We need the front end cover of a mains-powered pump: it lets cooling air in, keeps fingers out and carries the mains switch. Datum: the motor's axis at the housing's end face, y up, z outward.

The body behind is 122 mm wide and runs from y = -85 to 70. It takes 3.5 x 19 tapping screws at (±51, 63), (±28, -59) and (±28, -80). A 90 mm fan turns from z = -21 to -1 and loses flow if air slips back past its blade tips. The housing's floor lies at y = -47.

Wiring runs below y = -52 between x = ±28; liquid may run in gutters on the floor and in the channels outside x = ±28. Keep the two apart. The switch snaps into a 22 x 19.2 mm cut-out in a 2.5 mm panel at y = -70.5 and reaches 22 mm behind it. A 12 mm test finger must not enter. Room temperature reaches 40 °C. Yearly need: 3,000.

Mains parts behind it call for a flame-retardant plastic, so the cover is moulded in PC-ABS V0 with 2.5 mm walls. Its face is crowned, from 7 mm deep at the sides to 15.5 mm in the middle.

The grille's gaps are cut deep inside a 103 mm circle, but open right through only inside 93 mm: between the two, a 2.5 mm floor carries the fan's ring. Its gaps are 7 mm at most, and three upright bars tie the slats together.

A ring of 94 mm bore reaches 16 mm back round the fan and leaves about 2 mm at the blade tips. Its outside radius of 49.2 mm would strike the floor at 47, so the ring has a 36 mm gap at the bottom, which the floor closes.

Three ribs behind the face, one across and two upright, shut the wiring off from the grille and from the liquid. The switch sits on a flat pad, backed to 2.5 mm for its snaps. The screw heads sink into 8 mm pockets.

CAD program (CadQuery, mm):

```python
"""Front cover."""

import cadquery as cq
from math import radians, tan

width = 122
foot_h = 8
base_h = 33
seam_z = foot_h + base_h
deck_z = seam_z + width
axis_z = 93
upper_x, upper_z, lower_x, lower_zs = 51, 156, 28, (13, 34)  # cover screws
cover_edge, cover_crown, cover_wall, pad_z = 7, 15.5, 2.5, 15
slats, slat_pitch, slat_t, groove_depth, grille_d, bar_x = 10, 9.8, 3, 3.5, 103, 26
switch_z, switch_hole, gland_z, gland_d = 22.5, (22, 19.2), 24, 16
shroud_d, shroud_len, shroud_gap = 94, 16, 36  # round the fan; the housing's floor closes its gap
cover_screws = [(s * x, z - axis_z) for x, z in [(upper_x, upper_z), *((lower_x, z) for z in lower_zs)] for s in (-1, 1)]
crown_radius = lambda span, rise: (span**2 / 4 + rise**2) / (2 * rise)
cover_r = crown_radius(width, cover_crown - cover_edge)
screw_seat = lambda x: round(cover_crown - x * x / (2 * cover_r) - 3.5, 1)


def turned(*points):
    """A solid of revolution about z, from (r, z) corners."""
    return cq.Workplane("XZ").polyline(points).close().revolve(360, (0, 0, 0), (0, 1, 0))


def pin(d, z0, z1, draft=1):
    """A round pin of d at z0 that narrows toward z1."""
    return turned((0, z0), (d / 2, z0), (d / 2 - abs(z1 - z0) * tan(radians(draft)), z1), (0, z1))


def slab(size, r, z0, z1, draft=0, at=((0, 0),)):
    """A rounded rectangle at z0 that narrows toward z1, at each of the points."""
    outline = cq.Workplane("XY", origin=(0, 0, z0)).pushPoints(at).rect(size[0] - 2 * r, size[1] - 2 * r)
    if r:
        outline = outline.offset2D(r)
    return outline.extrude(z1 - z0, taper=draft)


def crowned(radius, top):
    """All that lies under a face that is curved about y."""
    return cq.Workplane("XZ", origin=(0, 100, top - radius)).circle(radius).extrude(200)


def cover_walls(rear):
    """Behind a cover, three ribs shut the wiring off from the grille and the gutters; the front one also carries the fan's shroud"""
    low, high = lower_zs[0] - axis_z, seam_z - axis_z
    sides = [(s * lower_x, (low + high) / 2) for s in (-1, 1)]
    walls = slab((2 * lower_x + 2.4, 2.8), 0, cover_crown, -1, 0.6, [(0, high)]).union(
        slab((2.4, high - low), 0, cover_crown, -1, 0.6, sides)
    )
    if not rear:
        walls = walls.union(
            pin(grille_d + 2 * cover_wall, cover_crown, -1).cut(pin(shroud_d - 1, -2, cover_crown + 1))
        )
    return walls


def cover_room(rear=False):
    """The hollow behind a cover."""
    middle, band = (foot_h + deck_z) / 2 - axis_z, (slats + 1) * slat_pitch - slat_t + 2 * cover_wall
    back = [(x, cover_crown - groove_depth - cover_wall - x * x / (2 * cover_r)) for x in (-width / 2, -bar_x, bar_x, width / 2)]
    behind_slats = (
        cq.Workplane("XZ")
        .polyline([(-width / 2, -1), (width / 2, -1), *back[::-1]])
        .close()
        .extrude(band, both=True)
    )
    room = (
        slab((width - 2 * cover_wall, deck_z - foot_h - 2 * cover_wall), 1, 0, cover_crown, 1, [(0, middle)])
        .intersect(crowned(cover_r - cover_wall, cover_crown - cover_wall))
        .cut(slab((2 * width, band), 0, cover_crown, -1, 1).cut(behind_slats))
        .cut(slab((36, 40), 0, pad_z - cover_wall, cover_crown, at=[(0, switch_z - axis_z)]))
    )
    for x, y in cover_screws:
        room = room.cut(pin(12, cover_crown, -1, 1.5).translate((x, y, 0)))
    return room.cut(cover_walls(rear))


rear = False

# eleven grooves, open inside the grille's circle but for three upright bars and the floor that carries the shroud
grooves = [(0, (i - slats / 2) * slat_pitch) for i in range(slats + 1)]
bars = slab(
    (slat_t + 0.4, (slats - 1) * slat_pitch), 0, 0, cover_crown, 1, [(-bar_x, 0), (0, 0), (bar_x, 0)]
).intersect(crowned(cover_r - 2, cover_crown - 2))
gaps = (
    slab((2 * width, slat_pitch - slat_t + 0.2), 0, cover_crown + 1, 1, 1, grooves)
    .cut(crowned(cover_r - groove_depth, cover_crown - groove_depth).cut(pin(grille_d, cover_crown + 2, 0)))
    .cut(bars)
    .cut(cover_walls(rear).intersect(slab((2 * width, 2 * width), 0, -2, cover_wall)))
)

cover = (
    slab((width, deck_z - foot_h), 3, 0, cover_crown + 1, 1, [(0, (foot_h + deck_z) / 2 - axis_z)])
    .intersect(crowned(cover_r, cover_crown))
    .faces(">Z")
    .edges()
    .fillet(1)
    .cut(gaps)
    .cut(cover_room(rear))
)
if not rear:
    shroud = (
        pin(shroud_d + 4.4, 0, -shroud_len)
        .cut(pin(shroud_d, -shroud_len, 1))
        .cut(slab((shroud_gap, 20), 0, -shroud_len, 1, 1, [(0, -shroud_d / 2)]))
    )
    cover = cover.union(shroud)
for x, y in cover_screws:
    cover = cover.cut(pin(8, cover_crown, screw_seat(x)).translate((x, y, 0)))
    cover = cover.cut(pin(4.2, cover_crown, -1, 0.5).translate((x, y, 0)))

pad_y = (gland_z if rear else switch_z) - axis_z
opening = pin(gland_d + 0.4, pad_z, pad_z - 3) if rear else slab(switch_hole, 0, pad_z, pad_z - 3)
cover = cover.cut(slab((34, 40), 0, pad_z, cover_crown + 1, at=[(0, pad_y - 4)]))
cover = cover.cut(opening.translate((0, pad_y, 0)))

result = cover
```
